Dry-adhesive feet hold well but must be peeled off. On each foot of a climbing robot a small motor turns a cam that pushes on the wall and levers the heel away. Design that cam; 12 are needed a year.

- The motor's axis is parallel to the wall and 10.5 mm from it while the foot is stuck.
- The cam's tip must reach at least 5 mm beyond the wall's plane, to raise the heel by that much.
- Parked, the cam must stay 3 mm or more off the wall.
- Shaft: 3 mm with a flat 1 mm from its axis. The cam may use it from 1.5 to 9 mm in front of the gearbox.
- Torque: 60 N·mm continuous, 180 stalled.
- A reflective sensor looks at the cam's inner face from 1 mm away. Its two lenses lie 7.4 mm above the axis, 2.25 and 5.75 mm toward the heel. When parked, the cam must show them a white patch of 7 × 4 mm.
- One shape must serve left and right feet.

The two wall distances set the radii. A round back of 7 mm leaves 10.5 − 7 = 3.5 mm when parked. The tip reaches about 16.2 mm, which is 5.7 mm past the wall's plane. Between them the flank grows gradually, so the heel rises progressively and isn't kicked off. At the tip the motor pushes with at least 60 / 16.2 = 3.7 N continuously.

The other flank is straight. Parked at 30° to the sole, the lobe stands in front of both lenses and has room for the painted patch.

The cam is 5 mm thick and printed flat in resin, so flank and bore stand along the build. A printed D bore comes out slightly small and can't be reamed. I draw it 0.15 mm larger all round, at 3.3 mm, and fill the gap with epoxy, which also removes the play. Both mouths have a 0.3 mm lead-in, because the shaft enters from one face on left feet and from the other on right ones. The tip is rounded to 0.8 mm where it meets the wall.

CAD program (FreeCAD, mm):

```python
"""Cam. The peeling cam: its spiral flank levers the heel off the wall. Its D bore is epoxied on the motor's shaft.
Parked, its inner face shows both lenses of the infrared sensor a patch of matt white paint, 7 x 4, which isn't drawn"""

import math

import FreeCAD as App
import Part
from FreeCAD import Vector

SHAFT_D = 3
SHAFT_FLAT = 1
LEAD_IN = 0.3
CAM_R, CAM_TIP, CAM_FLANK, CAM_T = 7, 15, (10.5, -2.2), 5
CAM_BOND = 0.15  # of epoxy, all round between the shaft and the cam's D bore, which prints a little small and can't be reamed


def d_section(diameter, flat):
    """A circle with a flat toward +x."""
    r = diameter / 2
    y = math.sqrt(r**2 - flat**2)
    arc = Part.Arc(Vector(flat, y), Vector(-r, 0), Vector(flat, -y))
    chord = Part.LineSegment(Vector(flat, -y), Vector(flat, y))
    return Part.Face(Part.Wire([arc.toShape(), chord.toShape()]))


def lead_in(mouth, inward, diameter):
    """The cone that chamfers the mouth of a bore; inward points into it."""
    return Part.makeCone(diameter / 2 + LEAD_IN, diameter / 2, LEAD_IN, mouth, inward)


top, bottom, tip = Vector(0, CAM_R), Vector(0, -CAM_R), Vector(CAM_TIP, CAM_R)
outline = Part.Wire([
    Part.Arc(top, Vector(-CAM_R, 0), bottom).toShape(),
    Part.Arc(bottom, Vector(*CAM_FLANK), tip).toShape(),
    Part.LineSegment(tip, top).toShape(),
])
cam = Part.Face(outline).extrude(Vector(0, 0, CAM_T))
cam = cam.makeFillet(0.8, [e for e in cam.Edges if e.CenterOfMass.x > CAM_TIP - 0.01])

bore_d = SHAFT_D + 2 * CAM_BOND
cam = cam.cut(d_section(bore_d, SHAFT_FLAT + CAM_BOND).extrude(Vector(0, 0, CAM_T)))
for mouth, inward in ((Vector(0, 0, CAM_T), Vector(0, 0, -1)), (Vector(0, 0, 0), Vector(0, 0, 1))):
    cam = cam.cut(lead_in(mouth, inward, bore_d))

result = cam
Part.show(result)
```
